This lower shell of a pool-floor cleaner holds 0.3 kg of wet dirt and carries 50 mm wheels; heights are from the pool floor, the rest from the centre, with travel along Y. At height 64 it meets a dome (350 mm circle, flanks of 550 mm radius 330 mm apart) and a 3 mm filter tray, round a central pod 132 mm across; four forks (8 mm stems, bridges 38 by 24 mm with tops at 61.5) stand at Y ±141, set to -4, 0 or 6 degrees by a 2 mm ridge 31 to 34.5 mm from the stem, and at X ±143, fixed, while 4.5 mm latch pins, 39 mm long, lie on the diagonals at radius 169, height 45. Rubber inlet flaps (100 by 22 mm, three pegs 40 apart), scrapers (two pegs 116 apart) and 38 mm drain valves snap in by 4 mm pegs; lifted full, the tub hangs on its latches with 60 N, and 50,000 are needed yearly.

The tub is a wide, wet shell with many fittings, so I mould it in ABS with 2.5 mm walls and 1° of draft. Its floor lies 8 mm over the pool's. Two mouths rise from it to 92 × 9 mm slots at height 20, so that dirt inside lies below the flaps' seats.

A collar clears the pod. Wells with roofs at 61.5 mm take the forks; blind grooves there set the steering without letting water past the filter, and ribs behind the bridges stop it. A tongue 3 mm high centres the dome, and two keys keep it from turning.

The latch lugs open downward. Their 4.1 mm mouths snap over the 4.5 mm pins, a slit lets both prongs spring, and a shut latch pulls its pin up into the closed side of the eye. Each drain has a grille, with a raised rim for a mesh. All rubber pegs get 4.1 mm holes.

The part in build123d (millimetres):

```python
"""Tub."""

import functools
import math
from build123d import *

WALL = 2.5
DRAFT = 1
RIB_DRAFT = 0.6
CORNER_R, ROOT_R = 1.2, 0.6  # inside corners between walls, and roots of ribs and bosses
PLAY = 0.2  # a side, in wet plain bearings
BODY_R = 175
HALF_WIDTH = 165
FLANK_R = 550
JOINT_Z = 64  # dome on tub
DECK_Z = JOINT_Z - WALL
FLOOR_Z = 8
SKIRT_Z, SKIRT_EDGE = 55, 1.2
BOWL_R, BOWL_TOP_R, BILGE_R = 163, 165, 34
RAMP = [(104, 3), (108, 24, 12), (162, DECK_Z), (180, DECK_Z), (180, 3)]  # y, z of the scoop at each end
RAMP_PLAN = [(87, 100), (111, 180), (-111, 180), (-87, 100)]
SIDE_WELL = [(106, -37, 30), (148.5, -37, 6), (166, -76), (185, -76), (185, 76), (166, 76), (148.5, 37, 6), (106, 37, 30)]
END_WELL = [(-37, 102, 34), (37, 102, 34), (37, 185), (-37, 185)]
TONGUE_IN, TONGUE_W, TONGUE_H = 2.9, 1.8, 3
KEY_W, KEY_H, KEY_DRAFT = 7, 4, 4
COLLAR_R = 67.7
INLET_X, INLET_Y, INLET_L, INLET_W, INLET_Z = 26, 85, 100, 19, 20
SLOT_Y, SLOT_L, SLOT_W = 88.5, 92, 9
PEG_D = 4
PEG_PLAY = 0.1
VALVE_PEG_Y, VALVE_PEGS, VALVE_PITCH = 79.5, 3, 40
DRAIN_AT = (-85, 62)
DRAIN_D = 38
DRAIN_SLOTS = 8
SCREEN_D, SCREEN_RIM, SCREEN_Z = 40, 2, 15  # mesh over each drain
SCRAPER_Y = 70.5
SCRAPER_PITCH = 116
SIDE_WHEEL_X, END_WHEEL_Y = 143, 141
FORK_RIBS = 38
FORK_W = 24
STEM_D, STEM_BOSS_Z = 8, 71.5
CATCH_L = 35
PEG_FROM, STEER_PEG_W, STEER_PEG_H = 31, 2, 1.4
STEER_A, STEER_B, STEER_C = -4, 6, 0  # the three settings: paired, they give arcs of 1.6 to 4 m radius or a straight run
LATCH_R, LATCH_Z = 169, 45
LATCH_PIN_D = 4.5
LUG_T = 3.2
PRONG_R = 165.1
LUG_MOUTH, LUG_SLIT_W, LUG_SLIT_H = 4.1, 1.2, 7  # the slit lets both prongs of a lug spring
NOTCH_R, NOTCH_W = 172.3, 27.8
SUB, KEEP = Mode.SUBTRACT, Mode.INTERSECT
ALONG_Y = Plane(origin=(0, 0, 0), x_dir=(-1, 0, 0), z_dir=(0, 1, 0))
SIDES = [Rot(Z=0), Rot(Z=180)]


def lean(height, angle=DRAFT):
    return height * math.tan(math.radians(angle))


def outline(*corners):
    """A polygon; a third number rounds that corner."""
    turn = sum(a[0] * b[1] - a[1] * b[0] for a, b in zip(corners, corners[1:] + corners[:1]))
    with BuildSketch() as sketch:
        Polygon(*[corner[:2] for corner in corners[::1 if turn > 0 else -1]], align=None)
        for u, v, *radius in corners:
            if radius:
                fillet(sketch.vertices().sort_by_distance((u, v, 0))[0], radius[0])
    return sketch.sketch


def patch(u0, u1, v0, v1, *radius):
    return outline((u0, v0, *radius), (u1, v0, *radius), (u1, v1, *radius), (u0, v1, *radius))


def grown(shape, amount):
    with BuildSketch() as sketch:
        add(shape)
        if amount:
            offset(amount=amount, kind=Kind.INTERSECTION)
    return sketch.sketch


def drafted(shape, start, end, angle=DRAFT, plane=Plane.XY):
    """The shape drawn from start to end along the plane's normal, narrowing on its way."""
    with BuildPart() as body:
        extrude(shape, abs(end - start), dir=(0, 0, 1))
        if angle:
            draft(body.faces() - body.faces().filter_by(Plane.XY), Plane.XY, angle)
    return plane.offset(start).location * (body.part if end > start else body.part.mirror(Plane.XY))


def prism(shape, start, end, plane=Plane.XY):
    return drafted(shape, start, end, 0, plane)


def nosed(solid, radius, end=-1):
    """The solid with the rim of its top face rounded; end 0 takes its bottom face."""
    with BuildPart() as body:
        add(solid)
        fillet(body.faces().sort_by(Axis.Z)[end].edges(), radius)
    return body.part


def turned(*corners):
    """A profile of radii and heights, turned about Z."""
    with BuildPart() as body:
        with BuildSketch(Plane.XZ):
            add(outline(*corners))
        revolve(axis=Axis.Z)
    return body.part


def pin(d, start, end, angle=0, at=(0, 0), plane=Plane.XY):
    """A round pin or boss, d across at start; a positive angle narrows it toward end."""
    return plane.location * Pos(*at) * turned((0, start), (d / 2, start), (d / 2 - lean(abs(end - start), angle), end), (0, end))


def plan(inset=0):
    """The body from above: a circle with a flank on each side."""
    with BuildSketch() as sketch:
        Circle(BODY_R - inset)
        for side in (1, -1):
            with Locations(Location((side * (HALF_WIDTH - FLANK_R), 0, 0), 90)):
                Circle(FLANK_R - inset, mode=KEEP)
    return sketch.sketch


def latch_places():
    return PolarLocations(0, 4, 45)


def scoop(inset):
    with BuildPart() as hollow:
        add(prism(grown(outline(*RAMP), inset), -120, 120, Plane.YZ))
        add(drafted(grown(outline(*RAMP_PLAN), inset), 0, JOINT_Z + inset + 1), mode=KEEP)
        fillet([edge for edge in hollow.edges() if abs(edge.center().X) > BODY_R / 3 and FLOOR_Z < edge.center().Z < DECK_Z - 1 and edge.center().Y < BODY_R], CORNER_R + inset)
    return hollow.part


def wheel_wells(inset, roof):
    return [drafted(grown(outline(*well), inset), FLOOR_Z - 1, roof) for well in (SIDE_WELL, END_WELL)]


def inlet_mouth(inset):
    mouth = patch(INLET_X - INLET_L / 2, INLET_X + INLET_L / 2, INLET_Y - INLET_W / 2, INLET_Y + INLET_W / 2, 2)
    return drafted(grown(mouth, inset), FLOOR_Z - 1, INLET_Z - WALL + inset)


def collar_bore(inset):
    return pin(2 * (COLLAR_R + inset), FLOOR_Z - 1, JOINT_Z + inset + 1, DRAFT)


def bowl(inset, *rim):
    return turned((0, FLOOR_Z + inset), (BOWL_R - inset, FLOOR_Z + inset, BILGE_R - inset), *rim, (0, rim[-1][1]))


def tub_body():
    """The bowl with its scoops, wheel wells, collar and inlets; it flares into the deck."""
    neck, flare = BOWL_TOP_R - (BOWL_TOP_R - BOWL_R) * WALL / (JOINT_Z - FLOOR_Z), BOWL_TOP_R + 2 * CORNER_R
    with BuildPart() as body:
        add(bowl(0, (neck, DECK_Z, CORNER_R), (flare, DECK_Z), (flare, JOINT_Z)))
        add(prism(plan(1), 0, JOINT_Z), mode=KEEP)
        with PolarLocations(0, 2):
            add([scoop(0), *[nosed(well, CORNER_R) for well in wheel_wells(0, DECK_Z)]], mode=SUB)
        add([collar_bore(0), *[side * nosed(inlet_mouth(0), CORNER_R) for side in SIDES]], mode=SUB)
        fillet(body.edges(Select.NEW).group_by(Axis.Z)[0], CORNER_R + WALL)
    return body.part


def tub_room(inset=WALL):
    """What the tub holds, that far inside its skin, with every corner rounded."""
    top = JOINT_Z + inset
    with BuildPart() as room:
        add(bowl(inset, (BOWL_TOP_R - inset, top)))
        add([collar_bore(inset), *[side * hollow for side in SIDES for hollow in (scoop(inset), inlet_mouth(inset), *wheel_wells(inset, top + 1))]], mode=SUB)
        fillet(room.edges(Select.NEW).filter_by_position(Axis.Z, 0, top - 0.1), CORNER_R)
    return room.part


def latch_eye():
    """The bore through a pair of lugs."""
    return pin(LATCH_PIN_D + PLAY, -NOTCH_W / 2 - LUG_T - 1, NOTCH_W / 2 + LUG_T + 1, at=(LATCH_R, LATCH_Z), plane=Plane.XZ)


def lug_side():
    """Two prongs, between which the latch's pin snaps in from below; the shut latch pulls it up into the eye."""
    mouth, slit, root = LUG_MOUTH / 2, LUG_SLIT_W / 2, LATCH_Z + LUG_SLIT_H - 0.5
    with BuildSketch() as side:
        add(outline((150, JOINT_Z), (150, root), (PRONG_R - 0.1, root, 0.6), (PRONG_R + 0.1, LATCH_Z - 3, 0.6), (174, LATCH_Z - 3.8, 1.2), (175.5, JOINT_Z)))
        with Locations((LATCH_R, LATCH_Z)):
            add(outline((-mouth, 0), (-mouth, -1.9), (-mouth - 1, -4.2), (mouth + 1, -4.2), (mouth, -1.9), (mouth, 0)), mode=SUB)
            add(outline((-slit - 0.1, 0), (slit + 0.1, 0), (slit, LUG_SLIT_H, slit - 0.05), (-slit, LUG_SLIT_H, slit - 0.05)), mode=SUB)
    return side.sketch


def steering_peg(play=0):
    """The ridge on the tip of a fork's catch; with play, its groove in the tub."""
    half = STEER_PEG_W / 2 + play / 2
    ridge = outline((-half, DECK_Z), (half, DECK_Z), (0.15, DECK_Z + STEER_PEG_H + play), (-0.15, DECK_Z + STEER_PEG_H + play))
    return prism(ridge, PEG_FROM - 3 * play, CATCH_L - 0.5 + 3 * play, ALONG_Y)


def fork_places():
    """Front, right, rear and left; each fork's catch points along the travel."""
    return [Location((0, -END_WHEEL_Y, 0)), Location((SIDE_WHEEL_X, 0, 0), 180), Location((0, END_WHEEL_Y, 0), 180), Location((-SIDE_WHEEL_X, 0, 0))]


@functools.cache
def make_tub():
    groove = steering_peg(PLAY / 4)  # blind, so that no water passes the filter by
    with BuildPart() as tub:
        add(drafted(plan(), JOINT_Z, SKIRT_Z))
        fillet(tub.faces().sort_by(Axis.Z)[0].edges(), SKIRT_EDGE)
        add(nosed(drafted(plan(WALL - 0.1), SKIRT_Z - 1, DECK_Z), CORNER_R), mode=SUB)
        add(pin(2 * (COLLAR_R + 10), SKIRT_Z, JOINT_Z), mode=SUB)
        add(tub_body())
        with latch_places():
            add(prism(patch(NOTCH_R, BODY_R + 1, -NOTCH_W / 2, NOTCH_W / 2), SKIRT_Z - 1, JOINT_Z) - drafted(patch(150, NOTCH_R + 0.1, -30, 30), JOINT_Z, SKIRT_Z - 1), mode=SUB)
            add(drafted(patch(LATCH_R, BODY_R + 1, -NOTCH_W / 2 - 0.3, NOTCH_W / 2 + 0.3), SKIRT_Z - 1, DECK_Z), mode=SUB)
            cheek = prism(lug_side(), -20, 20, Plane.XZ)
            for side in (1, -1):
                lug = drafted(patch(161, 174.1, side * NOTCH_W / 2, side * (NOTCH_W / 2 + LUG_T)), DECK_Z + 1, LATCH_Z - 4, RIB_DRAFT)
                add((lug & cheek) - latch_eye())
        add(tub_room(), mode=SUB)
        with BuildSketch(Plane.XY.offset(JOINT_Z)):  # the tongue centres the dome
            add(plan(TONGUE_IN))
            add(plan(TONGUE_IN + TONGUE_W), mode=SUB)
            with PolarLocations(BODY_R, 4, 45):
                Rectangle(20, NOTCH_W + 9, mode=SUB)
            with PolarLocations(BODY_R, 2, 90):
                Rectangle(20, 22, mode=SUB)
        extrude(amount=TONGUE_H)
        with PolarLocations(0, 2):
            add(drafted(patch(-KEY_W / 2, KEY_W / 2, BODY_R - 3, BODY_R - 0.3, 0.8), JOINT_Z, JOINT_Z + KEY_H, KEY_DRAFT))
            add(prism(patch(INLET_X - SLOT_L / 2, INLET_X + SLOT_L / 2, SLOT_Y - SLOT_W / 2, SLOT_Y + SLOT_W / 2, 3), INLET_Z - WALL, INLET_Z), mode=SUB)
            for k in range(VALVE_PEGS):
                add(pin(PEG_D + PEG_PLAY, INLET_Z - WALL, INLET_Z, at=(INLET_X + (k - 1) * VALVE_PITCH, VALVE_PEG_Y)), mode=SUB)
            for side in (1, -1):
                add(pin(PEG_D + PEG_PLAY, FLOOR_Z, FLOOR_Z + WALL, at=(INLET_X + side * SCRAPER_PITCH / 2, SCRAPER_Y)), mode=SUB)
        with BuildSketch(Plane.XY.offset(FLOOR_Z)):  # a grille over each drain valve
            with PolarLocations(0, 2):
                with Locations(DRAIN_AT):
                    Circle((PEG_D + PEG_PLAY) / 2)
                    with PolarLocations(DRAIN_D / 2 - 8, DRAIN_SLOTS):
                        SlotOverall(11, 3.4)
        extrude(amount=WALL, mode=SUB)
        with PolarLocations(0, 2):  # a rim round each grille carries its mesh
            rim, floor = SCREEN_D / 2, FLOOR_Z + WALL
            add(Pos(*DRAIN_AT) * turned((rim - SCREEN_RIM - 0.1, floor - 0.5), (rim + 0.1, floor - 0.5), (rim, SCREEN_Z), (rim - SCREEN_RIM, SCREEN_Z)))
            fillet(tub.edges(Select.NEW), ROOT_R)
        with Locations(*fork_places()):
            add(pin(STEM_D + 5, JOINT_Z - 0.5, STEM_BOSS_Z, DRAFT))
            fillet(tub.edges(Select.NEW), CORNER_R)
            add(pin(STEM_D + 2 * PLAY + 0.1, DECK_Z, STEM_BOSS_Z, RIB_DRAFT), mode=SUB)
            add(Rot(Z=STEER_C) * groove, mode=SUB)
        for side, angle in ((1, STEER_A), (-1, STEER_B)):  # ribs behind each fork's bridge stop the end wheels at settings A and B, and hold the side wheels straight
            setting, face = Rot(Z=angle), -FORK_W / 2 - PLAY / 2
            stop = drafted(patch(side * 8, side * (FORK_RIBS / 2 - 1), face - 2.2, face), DECK_Z, DECK_Z - 2.5, RIB_DRAFT)
            with Locations(*fork_places()[::2]):
                add(setting * groove, mode=SUB)
                add(setting * stop)
            with Locations(*fork_places()[1::2]):
                add(stop)
    return tub.part


result = make_tub()
```
